This part sits under the feet of a shaft-mounted gearbox and connects them to a lug that stops the gearbox from turning.

Take the output shaft's axis as datum, x toward the motor. The feet are flat, 140 mm below the axis, with four M12 threads 24 mm deep at x = −30 and 90 mm, 66 mm to each side of the middle. The feet reach 78 mm to each side. The lug is 20 mm thick mild steel. It stands on the middle line beneath, from x = −35 to 100 mm, with its top edge 150 mm below the axis, and it stays joined for good.

The lug's eye, at x = 64 mm and 199 mm below the axis, takes 4.5 kN, mostly along x and in either direction. The gearbox must come off for service. Volume is 120 a year.

The feet and the lug are 10 mm apart in height, so a flat 10 mm plate fills the gap. I laser-cut it from S235, which welds readily to the mild-steel lug. Four 13.5 mm holes take M12 bolts from below, so the gearbox can be released.

The eye pulls 59 mm below the feet. With 120 mm between the bolt rows, this puts about 1.6 kN on the most loaded bolt, including the direct pull. The plate bends over the 56 mm from the lug's side to that bolt. With half the plate's length working, that is around 70 MPa, which S235 takes in both directions.

The outline is 158 × 160 mm, from x = −48 to 110 mm. It leaves metal round every hole and stands 2 mm proud of the feet at each side. Corners are rounded by 3 mm.

CAD program (FreeCAD, mm):

```python
"""Torque plate. Its underside is z = 0, 150 mm below the output shaft's axis; the feet bear on its top."""

import FreeCAD as App
import Part
from FreeCAD import Vector

CLEAR = {3: 3.4, 4: 4.5, 5: 5.5, 6: 6.6, 8: 9, 10: 11, 12: 13.5, 14: 15.5, 16: 18}
FOOT_HALF = 78
FOOT_HOLES = [(x, y) for x in (-30, 90) for y in (-66, 66)]
ARM_X0 = -48
ARM_X1 = 110
ARM_T = 10

plate = Part.makeBox(ARM_X1 - ARM_X0, 2 * (FOOT_HALF + 2), ARM_T, Vector(ARM_X0, -(FOOT_HALF + 2), 0))
plate = plate.makeFillet(3, [e for e in plate.Edges if e.BoundBox.ZLength > ARM_T / 2])
holes = [Part.makeCylinder(CLEAR[12] / 2, ARM_T + 2, Vector(x, y, -1)) for x, y in FOOT_HOLES]
plate = plate.cut(Part.makeCompound(holes))

result = plate
Part.show(result)
```
